Rain must not get in where a removable plastic cover meets the cast side of a surveying instrument. Sizes in mm, from the middle of the lower edge.

- Joint outline: 199.5 high; 67 wide at the bottom, 77.6 at a height of 79.5, 53.4 at the top. The sides are arcs of 600 radius; corners 7 below, 1.5 above.
- The casting's rim is 3 wide, the cover's edge 2.
- Six screws: 27.6 each side at height 10, 31 at 105.5, 22 at 194.
- Round each screw the cover has a 4.6 mm land that meets the casting and holds the joint 0.7 open.
- The lands stand on posts of the casting, 7 across and level with its rim; the cover's bosses round the lands are 8.6 across.
- IP55, −20 to 50 °C, opened for service.
- 2,000 a year.

The lands fix the gap at 0.7 mm whatever the screws' torque, so only the sheet's thickness is left to choose. Closed-cell EPDM foam of 1 mm is squeezed by 30%. It takes up small waviness in the rim, takes up no water, and presses lightly on a plastic cover.

The band is 3.1 mm wide at the sides and 3.2 mm at top and bottom. It covers the cover's 2 mm edge with some room for misplacing it.

Each screw has an eye of 9.4 mm, joined to the band, with a 4.9 mm hole that passes the land. The eye seals the screw hole, and the six lands locate the floppy ring while the cover goes on.

Everything lies in one plane, so a steel-rule die cuts the gasket in one stroke. Such a die is cheap enough for 2,000 a year.

CAD program (build123d, mm):

```python
"""Battery cover gasket. The origin lies 147.5 above the middle of the lower edge, with y up; the heights z below count from 70.5 under that edge."""

import math
from build123d import *

GASKET = 1
LAND_D = 4.6
AXIS_Z = 218
SIDE_R, SIDE_HALF, SIDE_WIDEST_Z, SIDE_BOTTOM, SIDE_TOP, SIDE_CORNER = 600, 38.8, 150, 70.5, 270, 7
BULGE_R = 46  # for a cover with a round bulge; not used here
COVER_SCREWS = [(side * x, z) for x, z in ((22, 264.5), (31, 176), (27.6, 80.5)) for side in (-1, 1)]


def side_x(z, inset=0):
    """Half the width of the joint's outline at that height."""
    return math.sqrt((SIDE_R - inset) ** 2 - (z - SIDE_WIDEST_Z) ** 2) - SIDE_R + SIDE_HALF


def side_face(inset, bottom, top, corner, h=0, peak=None):
    """The joint's outline, less an inset, about the origin; with peak its top edge rises to a point."""
    edge = lambda side: [(side * side_x(z, inset), z - AXIS_Z, h) for z in (bottom, SIDE_WIDEST_Z, top)]
    right, left = edge(1), edge(-1)[::-1]
    ridge = [right[2], *([(0, peak - AXIS_Z, h)] if peak else []), left[0]]
    face = Face(Wire([Edge.make_line(left[2], right[0]), Edge.make_three_point_arc(*right), *(Edge.make_line(a, b) for a, b in zip(ridge, ridge[1:])), Edge.make_three_point_arc(*left)]))
    for points, radius in (((left[2], right[0]), corner), ((left[0], right[2]), min(corner, 1.5))):
        face = face.fillet_2d(radius, [face.vertices().sort_by_distance(p)[0] for p in points])
    return face


bulge = False

with BuildPart() as gasket:
    with BuildSketch():
        add(side_face(0, SIDE_BOTTOM, SIDE_TOP, SIDE_CORNER))
        if bulge:
            Circle(BULGE_R)
        add(side_face(3.1, SIDE_BOTTOM + 3.2, SIDE_TOP - 3.2, 4), mode=Mode.SUBTRACT)
        if bulge:
            Circle(BULGE_R - 3.2, mode=Mode.SUBTRACT)
        with Locations([(x, z - AXIS_Z) for x, z in COVER_SCREWS]):
            Circle(4.7)
            Circle(LAND_D / 2 + 0.15, mode=Mode.SUBTRACT)
    extrude(amount=GASKET)

result = gasket.part
```
